Positions are from the receptacle's upright axis and the flat top of the motor's housing.
- Raises the power receptacle of a servo motor and covers the leads and earth terminal below it. IP65, 95 °C.
- Above: receptacle with a 38.1 mm square flange, 28.6 mm barrel, solder cups reaching 11 below the flange, O-ring 30 × 2.
- Below: M3 threads on a 29.4 mm square, reached by long screws through the receptacle. The lead window is 16 long by 19 wide, centred 7.5 behind the axis. The earth screw is 22.5 ahead, on a 9 mm land. The housing ends 21 behind.
- Bare spots, 5 across and 0.2 deep, lie 14.7 ahead of and behind the axis, 19.25 to each side. The part must be earthed through them.
- A flat 1 mm nitrile gasket, to be squeezed to 0.8.
- Three AWG14 phase leads and an earth lead must bend inside.
- Seat for the receptacle no higher than 30 mm. Needed: 6,000 a year.

The footprint follows from what it covers. It reaches 31 mm ahead of the axis to take in the earth land and stops 21 mm behind, at the housing's end. It is 49 mm wide. Above a 9 mm skirt the walls draw in to a 38.5 mm square that fits the receptacle. The height of 25 mm leaves nearly 15 mm under the solder cups for stiff AWG14 leads to turn.

This hollow, drafted shape is die-cast in A380 with 3.2 mm walls, measured level; square to its face, the sloping front thins to 2.6 mm. Four columns tied to the side walls surround the cored screw holes and carry the clamping force down to the feet beside them. The 30 mm bore clears the barrel, and a cast recess 1.6 mm deep squeezes the 2 mm O-ring by 20%.

Four feet stand 1 mm below the rim: 0.2 mm for the spot faces and 0.8 for the squeezed gasket. They are faced and left unpainted, so the same feet stop the squeeze and earth the casting.

The part in CadQuery (millimetres):

```python
"""Pedestal. Its four feet are faced and kept bare: they limit the gasket's squeeze and earth the pedestal on the housing's spot faces.

The origin is on the receptacle's axis at the rim, 0.8 above the housing's top; X points to the motor's rear and Z up.
"""

import math
import cadquery as cq

DRAFT_IN = 3
ROOT_R = 0.6
CLEAR = {2: 2.2, 2.5: 2.7, 3: 3.4, 4: 4.5, 5: 5.5}
GASKET_GAP = 0.8
LAND_DEPTH = 0.2
SHELL_HOLES = 29.4
SHELL_SEAT = 30
SHELL_RECESS_D = 35
SHELL_RECESS = 1.6
PEDESTAL_FRONT, PEDESTAL_REAR, PEDESTAL_W = -31, 21, 49
PEDESTAL_SKIRT, PEDESTAL_H, PEDESTAL_TOP, PEDESTAL_CORNER = 9, 25, 38.5, 2
PEDESTAL_WALL, COLUMN_W, FOOT_L, FOOT_W, FOOT_SPAN = 3.2, 9, 4, 3, 38.5
FOOT_H = GASKET_GAP + LAND_DEPTH

SHELL_SCREWS = [(i * SHELL_HOLES / 2, j * SHELL_HOLES / 2) for i, j in ((-1, -1), (1, -1), (1, 1), (-1, 1))]
FEET = [(i * SHELL_HOLES / 2, j * FOOT_SPAN / 2) for i, j in ((-1, -1), (1, -1), (1, 1), (-1, 1))]


def rounded_rect(length, width, radius, center):
    return cq.Sketch().rect(length, width).vertices().fillet(radius).moved(cq.Location(cq.Vector(*center)))


def pedestal_level(z, inset=0):
    """The pedestal's outline at height z: a drafted skirt, then a frustum up to the receptacle."""
    lean = min(z, PEDESTAL_SKIRT) * math.tan(math.radians(DRAFT_IN if inset else 2))
    share = max(z - PEDESTAL_SKIRT, 0) / (PEDESTAL_H - PEDESTAL_SKIRT)
    front, rear, side = [(size - lean) * (1 - share) + PEDESTAL_TOP / 2 * share - inset for size in (-PEDESTAL_FRONT, PEDESTAL_REAR, PEDESTAL_W / 2)]
    return rounded_rect(front + rear, 2 * side, PEDESTAL_CORNER, ((rear - front) / 2, 0, z))


def pedestal_columns():
    """Four columns round the screws, tied to the side walls; the rear ones fill their corners."""
    columns = []
    for x, y in SHELL_SCREWS:
        extra = COLUMN_W if x > 0 else 0
        center = (x + extra / 2, y * (1 + 2 * COLUMN_W / SHELL_HOLES), PEDESTAL_H)
        columns.append(rounded_rect(COLUMN_W + extra + 3, 3 * COLUMN_W + 3, COLUMN_W / 2 + 1, center))
    return cq.Workplane("XY").placeSketch(*columns).extrude(-PEDESTAL_H, taper=DRAFT_IN)


roof = PEDESTAL_H - PEDESTAL_WALL
room = (
    cq.Workplane("XY")
    .placeSketch(*[pedestal_level(z, PEDESTAL_WALL) for z in (0, PEDESTAL_SKIRT, roof)])
    .loft(ruled=True)
    .cut(pedestal_columns())
    .faces(">Z")
    .edges()
    .fillet(ROOT_R)
)

seat = cq.Workplane("XY", origin=(0, 0, roof)).circle(SHELL_SEAT / 2).extrude(PEDESTAL_WALL, taper=5.5)
# the bore runs on down the columns' corners
bore = cq.Workplane("XY", origin=(0, 0, roof)).circle(SHELL_SEAT / 2).extrude(-roof, taper=-DRAFT_IN)
recess = cq.Workplane("XY", origin=(0, 0, PEDESTAL_H)).circle(SHELL_RECESS_D / 2).extrude(-SHELL_RECESS, taper=8)
screws = (
    cq.Workplane("XY")
    .pushPoints(SHELL_SCREWS)
    .circle(CLEAR[3] / 2 + PEDESTAL_H * math.tan(math.radians(2)))
    .extrude(PEDESTAL_H, taper=2)
)
feet = (
    cq.Workplane("XY")
    .placeSketch(*[rounded_rect(FOOT_L, FOOT_W, 1, (x, y, 0)) for x, y in FEET])
    .extrude(-FOOT_H, taper=8)
)

pedestal = (
    cq.Workplane("XY")
    .placeSketch(*[pedestal_level(z) for z in (0, PEDESTAL_SKIRT, PEDESTAL_H)])
    .loft(ruled=True)
    .cut(room)
    .cut(seat)
    .cut(bore)
    .cut(recess)
    .cut(screws)
    .union(feet)
)

result = pedestal
```
